The skid of our crusher is made of H-beams, 300 x 300, with a 10 mm web and 15 mm flanges. Each foot of the machine stands on a rubber pad, 730 mm along the beam and 200 mm across it, over the web, with its middle 7.5 mm nearer the machine than the web's. With the shaking included, a pad presses with up to 120 kN.

Design the plate that props the upper flange from the lower one under these pads. Five stand on either side of the web, 178 mm apart, so ten share a pad's load. The middle one on the outer side also carries a lashing eye and is a part of its own. The skid stands outdoors. Nothing may stick out past the flange's edge. Quantity: 864 a year.

Without props, the pad's wider side, 102.5 mm past the web, bends a 15 mm flange about the web: 61.5 kN at 51 mm over 730 mm of length gives about 115 MPa, and it shakes. With ten props each takes 12 kN and the flange hardly bends.

The plate is laser-cut from S355. It is 269 mm high in a space of 270, so it drops in without force. It is 143 mm wide where the flange offers 145, which leaves its outer edge 2 mm inside. The two corners at the web are cut off by 15 mm, which keeps the welds out of the corner between web and flange. I make it 20 mm thick; the load alone would allow less. At 864 a year the edges are tumbled, not filed by hand.

The model, in OpenSCAD:

```openscad
// Stiffener.

$fn = 96;

BEAM = 300;  // H-beam 300 x 300 with square roots
BEAM_WEB = 10;
BEAM_FLANGE = 15;
PLATE = 20;  // thickness

wide = (BEAM - BEAM_WEB) / 2 - 2;
high = BEAM - 2 * BEAM_FLANGE - 1;

// Extrudes an end view from x0 to x1.
module lengthwise(x0, x1) {
    translate([x0, 0, 0])
        rotate([90, 0, 90])
            linear_extrude(height = x1 - x0)
                children();
}

module plate() {
    lengthwise(-PLATE / 2, PLATE / 2)
        polygon([[15, 0], [wide, 0], [wide, high], [15, high], [0, high - 15], [0, 15]]);
}

plate();
```
